A patient couch is raised by a screw that lies along its base and pulls a sliding block. All of that pull ends in this wall.

Datum: the screw's axis.

- Base floor 78 mm below the axis; side plates 210 mm to each side; two gussets on the bearing's side of the wall, 82 to 102 mm to each side and up to 32 mm above the axis. All are weldable steel.
- Thrust bearing on one face: body 80 mm in diameter reaching 34 mm into the wall, flange 106 mm square, four M10 screws on an 84 mm square. The pull presses the flange on the wall.
- The sliding block, 332 mm wide and reaching from 38 below the axis to 52 above, stops against the other face. Its nut, 63 mm in diameter, stands 11 mm out of it toward the wall.
- Force: 65 kN in use, 97 kN at the motor's peak.
- Lifting arms, 166 to 208 mm to each side, come down to 3 mm below the axis.
- 100 a year.

The pull acts 78 mm above the floor and tries to fold the wall over. At 50 mm thick and 420 mm wide, the foot sees 97,000 × 78 / (420 × 50² / 6) = 43 MPa at the motor's peak, before the side plates and gussets help. S355 leaves a wide margin for the welds, and a stiff wall keeps the screw straight.

The full width goes only up to 17 mm below the axis, so the arms pass 14 mm above these shoulders. In the middle the wall rises to 55 mm above the axis, just past the bearing's flange, and is wide enough for both gussets to land on it.

The 84 mm bore clears the bearing's body by 2 mm all round. At the stop its other end takes the block's nut, with 10 mm to spare all round. The flange bears on the face, and the M10 screws, in blind holes, hold it there.

At this thickness the blank is flame cut, then drilled in a jig and painted after welding. Welding pulls the wall out of square, so the flange's seat is skimmed square to the screw's axis before painting, and is kept free of paint.

The model, in CadQuery:

```python
"""Lift bulkhead. Welded to the floor and both side plates (sills). The thrust bearing's flange presses on its +y face, and its other face stops the sliding block (crosshead) at the high end.

z counts from the room's floor: the screw's axis runs along y at x = 0, z = 112, and the wall stands from y = -1205 to -1155."""

import math
import cadquery as cq

PITCH = {10: 1.5}
COUCH_Z = 14
COUCH_FLOOR_T = 20
SILL_X = 210
ARM_L = 760
PIVOT_Y = -855
PIVOT_Z = 112
STAGE_RISE = 225
SPREAD = math.sqrt(ARM_L**2 - STAGE_RISE**2)
CROSSHEAD_Y = PIVOT_Y - SPREAD
LIFT_RANGE = (-24, 326)  # of the crosshead: the couch top stands 650 to 1700 above the floor
CROSSHEAD = (100, 90)
BULKHEAD_T = 50
BULKHEAD_HALF = 105
BULKHEAD_END_Z = 95
BULKHEAD_Y = CROSSHEAD_Y + LIFT_RANGE[1] + CROSSHEAD[0] / 2
THRUST_Y = BULKHEAD_Y + 15
THRUST_L = 60
THRUST_D = 80
THRUST_FLANGE = 106
THRUST_FLANGE_T = THRUST_Y + THRUST_L - 1 - BULKHEAD_Y - BULKHEAD_T


def mirrored(half):
    """A whole outline from its right half."""
    return half + [(-x, z) for x, z in half[::-1]]


COUCH_FLOOR_Z = COUCH_Z + COUCH_FLOOR_T

# Tapped holes, drilled two pitches past the thread
screw_d, screw_length = 10, 45
pitch = PITCH[screw_d]
thread_depth = screw_length + 2 * pitch - THRUST_FLANGE_T

top = PIVOT_Z + THRUST_FLANGE / 2 + 2
shoulder_x = BULKHEAD_HALF + 15

wall = (
    cq.Workplane("XZ", origin=(0, BULKHEAD_Y + BULKHEAD_T, 0))
    .polyline(mirrored([
        (SILL_X, COUCH_FLOOR_Z),
        (SILL_X, BULKHEAD_END_Z),
        (shoulder_x, BULKHEAD_END_Z),
        (BULKHEAD_HALF, top),
    ]))
    .close()
    .extrude(BULKHEAD_T)
)
wall = wall.edges("|Y").filter(lambda e: abs(abs(e.Center().x) - shoulder_x) < 0.1).fillet(10)
wall = wall.edges("|Y and >Z").fillet(15)

# Bore for the thrust bearing and the threads for its flange screws
wall = (
    wall.faces(">Y")
    .workplane(origin=(0, BULKHEAD_Y + BULKHEAD_T, PIVOT_Z))
    .hole(THRUST_D + 4)
    .rarray(84, 84, 2, 2)
    .cboreHole(screw_d - pitch, screw_d, thread_depth, thread_depth + 2 * pitch)
)

result = wall
```
